Twelve TO-247 transistors in a motor controller must pass their heat to the ceiling of an aluminium case. This part links the two.

- The transistors stand in two rows of six, back to back, at 36 mm pitch. On the board below, the rows of lead holes are 21 mm apart. The leads lie 2.7 mm in front of each transistor's back, and a 0.3 mm insulating pad goes behind it.
- Their M3 x 12 screws sit 19.5 mm below the ceiling; 6.7 mm of each reaches into the part.
- Six M4 screws come down through the ceiling in line with the transistors, 8.5 mm deep.
- The board's top is 40.9 mm below the ceiling.
- A 3 mm thermistor bead rises from the board, 103 mm from the row's middle, and must read the part's temperature.
- Peak loss: 45 W a transistor for half a minute.

The leads settle the width: half of 21, less 2.7 and 0.3, is 7.5 mm each side, so the bar is 15 mm wide. In 6061 flat bar that means sawing, a light milling and drilling.

Heat climbs about 24 mm from a transistor's middle to the ceiling. Each facing pair has 15 x 36 mm of metal to itself, or 0.27 K/W, so 90 W costs at most 24 K. The bar is 35 mm high, which backs the transistors and stays 5.9 mm off the board. Its 220 mm length covers both rows and the thermistor.

One M3 hole through the bar serves two facing transistors, since two screws of 6.7 mm don't meet in 15. The M4 holes come down on the same lines. I stop their thread at 11 mm, so even the drill point stays clear of the M3 holes. A 3.2 mm well, 6 deep in the underside, takes the bead.

The part in build123d (millimetres):

```python
"""Heat bar. Origin in the middle of its top face."""

import math
from build123d import *

CASE_H = 60
CASE_WALL = 2.5
FIN_H = 3
BODY_H = CASE_H - FIN_H
CEILING = BODY_H - CASE_WALL
BAR_W, BAR_H, BAR_L, BAR_Y, BAR_TAP, FET_PITCH = 15, 35, 220, -15, 11, 36
FET_YS = [(k - 2.5) * FET_PITCH for k in range(6)]
FET_SCREW_Z = 35
BAR_BEAD_Y, BAR_WELL_D, BAR_WELL_L = 88, 3.2, 6  # the bar's thermistor is potted in a well
BOTTOM = (Align.CENTER, Align.CENTER, Align.MIN)
TAP_DRILL = {3: 2.5, 4: 3.3, 5: 4.2, 8: 6.8}


def half_section(*corners):
    """Section of a turned piece through corners (r, z), or (r, z, chamfer)."""
    points = []
    for before, corner, after in zip(corners[-1:] + corners[:-1], corners, corners[1:] + corners[:1]):
        here = Vector(corner[:2])
        points += [here + (Vector(other[:2]) - here).normalized() * corner[2] for other in (before, after)] if len(corner) > 2 else [here]
    with BuildSketch(Plane.XZ) as section:
        Polygon(*[(p.X, p.Y) for p in points], align=None)
    return section.sketch


def drill_depth(d, thread):
    """Full-diameter depth drilled for a blind thread."""
    return thread + math.ceil(2 * (d - TAP_DRILL[d])) + 1


def tapped_hole(d, thread):
    """A blind tapped hole along -z, with its drill point."""
    core, depth = TAP_DRILL[d] / 2, drill_depth(d, thread)
    with BuildPart() as hole:
        revolve(half_section((0, 0), (d / 2, 0), (d / 2, -thread), (core, -thread), (core, -depth), (0, -depth - 0.6 * core)), Axis.Z)
    return hole.part


with BuildPart() as bar:
    Box(BAR_W, BAR_L, BAR_H, align=(Align.CENTER, Align.CENTER, Align.MAX))
    with Locations(*[(0, y, 0) for y in FET_YS]):
        add(tapped_hole(4, BAR_TAP), mode=Mode.SUBTRACT)
    with Locations(*[Location((0, y, FET_SCREW_Z - CEILING), (0, 90, 0)) for y in FET_YS]):
        Hole(3 / 2)  # M3
    with Locations((0, BAR_BEAD_Y - BAR_Y, -BAR_H)):
        Cylinder(BAR_WELL_D / 2, BAR_WELL_L, align=BOTTOM, mode=Mode.SUBTRACT)
    with Locations((0, BAR_BEAD_Y - BAR_Y, BAR_WELL_L - BAR_H)):
        Cone(BAR_WELL_D / 2, 0, 0.3 * BAR_WELL_D, align=BOTTOM, mode=Mode.SUBTRACT)

result = bar.part
```
